Design the left of two plates carrying a breaker's closing mechanism; indoors, 1,500 a year. Places are y/z in mm, back from the cover and up from the floor. The inner face lies 29 left of the middle.

In line with the right plate's: 62 mm bearing housing at 160/330, with four M5 on 72; 22 mm spring anchor at 160/545; 12 mm shafts at 86/369, 45/429, 45/359, 75/195, 222/400.

Pins: 8 mm at 51.1/376.3, 139.9/393.8, 34/409, 65.8/398.8; 4 mm at 87/443, 192.1/529.8, 72.7/344.8, 98.3/384.3. Screws: M6 at 70/247, 85/308; M4 at 66/486.5, 82/486.5, 83/421, 101/421, 44/214, 56/214.

A 12 mm pin enters at 160.9/224.7; a spring is hooked by hand near 190/485.

M8 bolts, 52 left of the middle, pierce the floor (z 161) at y 46, 90, and the wall (y 255) at z 200, 290, 430, 545.

The charged spring lifts the anchor with 5.2 kN and presses the housing down with 4.6.

Spring anchor and bearing housing push apart within this plate, so most of the spring's force never reaches the case. In the anchor's hole 4.76 mm of S235 carries it with 5,200 / (22 x 4.76) = 50 MPa.

The plate is laser-cut and folded. Its foot and rear flange turn outward to 64 mm from the middle, which keeps the space between the plates free. They have holes for M8 clinch nuts, so the bolts go in from outside the case.

Shafts that share two plates need truer holes than a laser cuts. The large seats are therefore bored, and then locate the jig for the small ones. Three 6.6 mm holes hold the plate meanwhile. The 12 mm seats have a lead-in of 0.3 mm. The plate is zinc-plated with its seats masked.

A window of 70 x 60 mm lets a hand hook the spring, and a 20 mm hole lets the 12 mm pin in. The upper front corner is cut off at a slant.

The part in CadQuery (millimetres):

```python
"""Left side plate."""

import cadquery as cq
from math import acos, asin, atan2, cos, degrees, dist, hypot, radians, sin


def polar(radius, angle, centre=(0, 0)):
    return centre[0] + radius * cos(radians(angle)), centre[1] + radius * sin(radians(angle))


def heading(start, end):
    return degrees(atan2(end[1] - start[1], end[0] - start[0]))


def swung(point, angle, origin=(0, 0)):
    """A point of a lever that is pivoted at origin and turned by angle."""
    return polar(hypot(*point), heading((0, 0), point) + angle, origin)


def meet(a, reach_a, b, reach_b, side):
    """Where two links from a and b meet: left (1) or right (-1) of the line from a to b."""
    span = dist(a, b)
    return polar(reach_a, heading(a, b) + side * degrees(acos((reach_a**2 + span**2 - reach_b**2) / (2 * reach_a * span))), a)


def grid(us, vs):
    return [(u, v) for u in us for v in vs]


def both(size, middle=0):
    return middle - size, middle + size


def circle_of(diameter, count, start=0, centre=(0, 0)):
    return [polar(diameter / 2, start + 360 * k / count, centre) for k in range(count)]


T_CASE = 3.04
T_PLATE = 4.76
PIN_LEAD = 0.3
CLEAR = {3: 3.4, 4: 4.5, 5: 5.5, 6: 6.6, 8: 9, 10: 11, 12: 13}
CLINCH = {4: (7.9, 2, 5.4, 0.9), 5: (8.7, 2, 6.4, 0.9), 6: (11, 4, 8.7, 0.9), 8: (12.7, 5.5, 10.5, 1.4), 10: (17.4, 7.5, 14, 2.2)}  # body, height, shank, shank length
PIN_D = 12
PIVOT_D = 8
POST_D = 4
RESET_SPAN = 42
LONG_RESET_SPAN = 55
LATCH_SPAN = 200
BUTTON_Z = 394
WINDOW_Z = 248
CHARGE_HOLE = (118, 182)
TRUCK_TOP = 158
INTERLOCK = (-122, 92)
WALL = 255
FLOOR = TRUCK_TOP + T_CASE
PLATE_IN, PLATE_FRONT, PLATE_TOP, PLATE_FLANGE = 29, 26, 570, 64
PLATE_OUT = PLATE_IN + T_PLATE
PLATE_BOLT_X, PLATE_FOOT_Y, PLATE_BOLT_Z = 52, (46, 90), (200, 290, 430, 545)
PLATE_POSTS, PLATE_CLAMPS = [(75, 195), (222, 400)], [(110, 510), (225, 290), (100, 290)]
FOOT_BOLTS = grid([-PLATE_BOLT_X], PLATE_FOOT_Y)
WALL_BOLTS = grid([-PLATE_BOLT_X], PLATE_BOLT_Z)
MAIN = (320, 208)
MAIN_SWING = 12
DRIVE_ARM = 160
OPEN = -MAIN_SWING / 2
HOUSING_D = 62
CAM = (160, 330)
HOUSING_SCREWS = circle_of(72, 4, 45, CAM)
CAM_R = 58
ROLLER_R = 14
MAIN_LINK, GUIDE_LINK, LATCH, LATCH_ARM = 68, 135, (86, 369), 40
LEVER_PIN, LEVER_PIN_CLOSED = polar(DRIVE_ARM, 180 + OPEN, MAIN), polar(DRIVE_ARM, 180 - OPEN, MAIN)
KNEE, KNEE_CLOSED = [meet(CAM, CAM_R + ROLLER_R, pin, MAIN_LINK, 1) for pin in (LEVER_PIN, LEVER_PIN_CLOSED)]
LATCH_PIN, LATCH_PIN_SET = [meet(LATCH, LATCH_ARM, knee, GUIDE_LINK, -1) for knee in (KNEE, KNEE_CLOSED)]
TRIP_SWING = heading(LATCH, LATCH_PIN) - heading(LATCH, LATCH_PIN_SET)
PROP_AT = -82
PROP_TAIL = 68
PROP_TAIL_W = 14
PROP_ARM = 50
PROP_STOP, PROP_POST = swung((2 - PROP_TAIL, -(PROP_TAIL_W + PIVOT_D) / 2), PROP_AT, CAM), polar(-PROP_ARM, PROP_AT, CAM)
PROP_ANCHOR = polar(LONG_RESET_SPAN, 175, PROP_POST)
RELEASE_Y = 45
RELEASE_ARM = 35
RELEASE_TURN = 16
RELEASE_W = 8
RELEASE_POST = 14
TRIP_SHAFT, CLOSE_SHAFT = (RELEASE_Y, BUTTON_Z + RELEASE_ARM), (RELEASE_Y, BUTTON_Z - RELEASE_ARM)
RELEASE_STOP = RELEASE_TURN + 1
BUFFER_D = 14
LATCH_OVERSHOOT = 2.5
STOP_PIN_HOLE = PIVOT_D + 0.1
TRIP_BUFFERS = [swung((side * (RELEASE_W + BUFFER_D) / 2, -reach), turn, TRIP_SHAFT) for side, reach, turn in ((-1, 20, 0), (1, RELEASE_ARM, RELEASE_STOP))]
TRIP_NOSE = dist(LATCH, TRIP_SHAFT)
TRIP_FACE = heading(LATCH, TRIP_SHAFT) - degrees(asin(PIN_D / 2 / TRIP_NOSE)) + TRIP_SWING
TRIP_NOSE_W = 12
TRIP_SPRING_ARM = 50
TRIP_LATCH_POST = swung((TRIP_SPRING_ARM, -TRIP_NOSE_W / 2), TRIP_FACE, LATCH)
TRIP_LATCH_ANCHOR = polar(LATCH_SPAN, 42, TRIP_LATCH_POST)
LATCH_STOP = swung((35, BUFFER_D / 2), TRIP_FACE + LATCH_OVERSHOOT, LATCH)
TRIP_POST = polar(RELEASE_POST, 90, TRIP_SHAFT)
TRIP_ANCHOR = polar(RESET_SPAN, 0, TRIP_POST)
INTERLOCK_SCREWS = grid(both(9, INTERLOCK[1]), [421])
COIL_Y = 53
COIL_SCREWS = grid((13, 29), [-22.5])
TRIP_COIL = (COIL_Y, TRIP_SHAFT[1] + RELEASE_ARM)
CRANK_SEAT_D = 22
ANCHOR = (CAM[0], 545)
WORM_MODULE = 2
WORM_STARTS = 2
WORM_D = 20
WORM_TEETH = 30
WORM_ANGLE = degrees(asin(WORM_STARTS * WORM_MODULE / WORM_D))
WORM_WHEEL_D = WORM_TEETH * WORM_MODULE / cos(radians(WORM_ANGLE))
WHEEL_MODULE, PINION_TEETH, WHEEL_TEETH = 2, 20, 88
COUNTER_Z = CHARGE_HOLE[1] + (WORM_D + WORM_WHEEL_D) / 2
COUNTER = (CAM[0] + ((WHEEL_MODULE * (PINION_TEETH + WHEEL_TEETH) / 2) ** 2 - (CAM[1] - COUNTER_Z) ** 2) ** 0.5, COUNTER_Z)
GEARBOX_Y = both(54, COUNTER[0])
FLAG = (70, WINDOW_Z - 1)
TALLY_BRACKET_SCREWS = grid((44, 56), [214])
BLOCK_PIN_L = 60
BLOCK_BITE = 6
BLOCK_TIP = CLOSE_SHAFT[1] + PIN_D / 2 - BLOCK_PIN_L
BLOCK = (85, BLOCK_TIP + BLOCK_BITE / 2)
BLOCK_TURN = 10
BLOCK_EYE = (-13, -3)
BLOCK_POST = swung(BLOCK_EYE, BLOCK_TURN, BLOCK)
BLOCK_ANCHOR = polar(RESET_SPAN, 90, BLOCK_POST)

inner, outer, toe = -PLATE_IN, -PLATE_OUT, -PLATE_FLANGE
foot, heel = FLOOR + 2 * T_PLATE, WALL - 2 * T_PLATE
bend = inner - 2 * T_PLATE  # where the flanges run into their bends

# The web, with the reamed pin holes and their lead-ins
web = (
    cq.Workplane("YZ", origin=(inner, 0, 0))
    .polyline([(PLATE_FRONT, foot + 2), (heel, foot + 2), (heel, PLATE_TOP), (CAM[0] - 30, PLATE_TOP), (PLATE_FRONT, 485)])
    .close()
    .extrude(-T_PLATE)
    .edges("|X")
    .edges(cq.selectors.BoxSelector((-100, 0, 400), (0, CAM[0], PLATE_TOP + 1)))
    .fillet(10)
    .pushPoints([LATCH, TRIP_SHAFT, CLOSE_SHAFT, *PLATE_POSTS])
    .hole(PIN_D)
    .edges(cq.selectors.RadiusNthSelector(0))
    .chamfer(PIN_LEAD)
)

# The flange on the floor
foot_flange = (
    cq.Workplane("XZ", origin=(0, PLATE_FRONT, 0))
    .moveTo(toe, FLOOR)
    .lineTo(bend, FLOOR)
    .tangentArcPoint((inner, foot), relative=False)
    .lineTo(inner, foot + 10)
    .lineTo(outer, foot + 10)
    .lineTo(outer, foot)
    .tangentArcPoint((bend, FLOOR + T_PLATE), relative=False)
    .lineTo(toe, FLOOR + T_PLATE)
    .close()
    .extrude(-(GEARBOX_Y[0] - 8 - PLATE_FRONT))
    .copyWorkplane(cq.Workplane("XY", origin=(0, 0, foot)))
    .pushPoints(FOOT_BOLTS)
    .hole(CLINCH[8][2])
)

# The flange on the wall
wall_flange = (
    cq.Workplane("XY", origin=(0, 0, foot + 2))
    .moveTo(inner, heel - 10)
    .lineTo(inner, heel)
    .tangentArcPoint((bend, WALL), relative=False)
    .lineTo(toe, WALL)
    .lineTo(toe, WALL - T_PLATE)
    .lineTo(bend, WALL - T_PLATE)
    .tangentArcPoint((outer, heel), relative=False)
    .lineTo(outer, heel - 10)
    .close()
    .extrude(PLATE_TOP - foot - 2)
    .copyWorkplane(cq.Workplane("XZ"))
    .pushPoints(WALL_BOLTS)
    .hole(CLINCH[8][2])
)

# to hook the trip latch's spring
spring_window = cq.Workplane("YZ").center(190, 485).rect(70, 60).extrude(-PLATE_FLANGE).edges("|X").fillet(12)

plate = (
    web.union(foot_flange)
    .union(wall_flange)
    .cut(spring_window)
    .copyWorkplane(cq.Workplane("YZ"))
    .pushPoints([CAM])
    .hole(HOUSING_D)
    .pushPoints(HOUSING_SCREWS)
    .hole(5)
    .pushPoints([LATCH_STOP, PROP_STOP])
    .hole(PIVOT_D)
    .pushPoints(TRIP_BUFFERS)
    .hole(STOP_PIN_HOLE)
    .pushPoints([ANCHOR])
    .hole(CRANK_SEAT_D)
    .pushPoints([(TRIP_COIL[0] + u, TRIP_COIL[1] - v) for u, v in COIL_SCREWS])
    .hole(4)
    .pushPoints(PLATE_CLAMPS)
    .hole(CLEAR[6])  # it is held here while its seats are bored
    .pushPoints([TRIP_ANCHOR, TRIP_LATCH_ANCHOR, BLOCK_ANCHOR, PROP_ANCHOR])
    .hole(POST_D)
    .pushPoints([FLAG, BLOCK])
    .hole(6)
    .pushPoints([LEVER_PIN])
    .hole(20)  # the lever pin goes in here
    .pushPoints(TALLY_BRACKET_SCREWS + INTERLOCK_SCREWS)
    .hole(4)
)

result = plate
```
